Two of these carry a roller lane 1,600 mm long for rejected brake discs, one at each side, with their outer faces 480 mm apart. The datum is the lane's middle, on the line of the axles. Thirty-six axles, 472 mm long and at 45 mm pitch, with M8 threads in their ends, fit between; rollers are 32 mm in diameter, and the last axle is an end stop with a second thread 22 mm higher. A wear strip 16 mm high is screwed inside with M4, 26 mm up, at ±225 and ±675 mm. One side also carries a sensor rail with M6 at -725 and -345 mm, 28 mm down. Supports meet the underside 75 mm down, with M8 at -471, -411, 474 and 534 mm, 28 mm in. Load: 530 N, spread. Yearly need: 30.

I want one part for both sides, so it must still fit when turned round. It is an angle of 4 mm stainless 304, laser-cut and bent, with a web 109 mm high and an inward flange to stand on.

The web ends 34 mm above the axles, level with the wear strip's top. All 36 axle holes are 9 mm. The end stop's upper hole exists at both ends, and the support holes are mirrored. At each end two of these, 3 mm apart, merge into one longer hole, which does no harm. The sensor rail's threads are in both pieces, and one pair stays unused.

Between its supports, 945 mm apart, the channel sees 530 × 0.945 / 8 = 63 Nm. The web alone has 7,900 mm³, so the stress stays near 8 MPa.

The model, in CadQuery:

```python
"""Lane channel. X runs along the lane from its middle and Z up from the axles; y = 0 is the outer face, 240 from the lane's middle, and the flange points to +Y."""

import math
import cadquery as cq

CLEAR = {3: 3.4, 4: 4.5, 5: 5.5, 6: 6.6, 8: 9, 10: 11, 12: 13.5}


def grid(us, vs):
    return [(u, v) for u in us for v in vs]


def spaced(count, pitch):
    return [(k - (count - 1) / 2) * pitch for k in range(count)]


HALF = 20
LANE_X = 3425
LANE_SLOPE = 3.2
STAND_X = (3773, 4717)
CHANNEL_T = 4
CHANNEL_TOP = 34
CHANNEL_BOTTOM = -75
CHANNEL_FLANGE = 42
FLANGE_HOLE = 28
LANE_PITCH, LANE_ROLLERS, LANE_LENGTH = 45, 36, 1600
END_SCREW_Z = 22
PIVOT_Z = -185
STRIP_Z = 26
STRIP_HOLES = grid((-675, -225, 225, 675), [0])
SENSOR_RAIL_AT = (-535, -28)
SENSOR_RAIL_HOLES = grid((-190, 190), [0])


def down_lane(x, start, z):
    """How far down a lane a point at height z lies, if it is at x in the cell."""
    slope = math.radians(LANE_SLOPE)
    return round((x - start - z * math.sin(slope)) / math.cos(slope), 1)


PIVOT_X = [down_lane(x - HALF, LANE_X, PIVOT_Z) for x in STAND_X]
PIVOT_FLANGE_HOLES = grid((HALF - 30, HALF + 30), [FLANGE_HOLE])


def channel(length):
    """Sheet of thickness CHANNEL_T, bent at an inside radius of 1.5 CHANNEL_T."""
    bend = 2.5 * CHANNEL_T  # outside radius
    return (
        cq.Workplane("YZ")
        .moveTo(0, CHANNEL_TOP)
        .lineTo(0, CHANNEL_BOTTOM + bend)
        .tangentArcPoint((bend, CHANNEL_BOTTOM), relative=False)
        .lineTo(CHANNEL_FLANGE, CHANNEL_BOTTOM)
        .lineTo(CHANNEL_FLANGE, CHANNEL_BOTTOM + CHANNEL_T)
        .lineTo(bend, CHANNEL_BOTTOM + CHANNEL_T)
        .tangentArcPoint((CHANNEL_T, CHANNEL_BOTTOM + bend), relative=False)
        .lineTo(CHANNEL_T, CHANNEL_TOP)
        .close()
        .extrude(length / 2, both=True)
    )


def web_holes(d, points):
    return cq.Workplane("XZ").pushPoints(points).circle(d / 2).extrude(-CHANNEL_T)


def flange_holes(d, points):
    return cq.Workplane("XY", origin=(0, 0, CHANNEL_BOTTOM)).pushPoints(points).circle(d / 2).extrude(CHANNEL_T)


def shifted(points, u, v):
    return [(u + a, v + b) for a, b in points]


pivot_holes = flange_holes(CLEAR[8], [(x + u - LANE_LENGTH / 2, v) for x in PIVOT_X for u, v in PIVOT_FLANGE_HOLES])

result = (
    channel(LANE_LENGTH)
    .cut(web_holes(CLEAR[8], grid(spaced(LANE_ROLLERS, LANE_PITCH), [0])))
    .cut(web_holes(CLEAR[8], grid(spaced(2, (LANE_ROLLERS - 1) * LANE_PITCH), [END_SCREW_Z])))
    .cut(web_holes(4, [(u, STRIP_Z) for u, _ in STRIP_HOLES]))
    .cut(web_holes(6, shifted(SENSOR_RAIL_HOLES, *SENSOR_RAIL_AT)))
    .cut(pivot_holes)
    .cut(pivot_holes.mirror("YZ"))
)
```
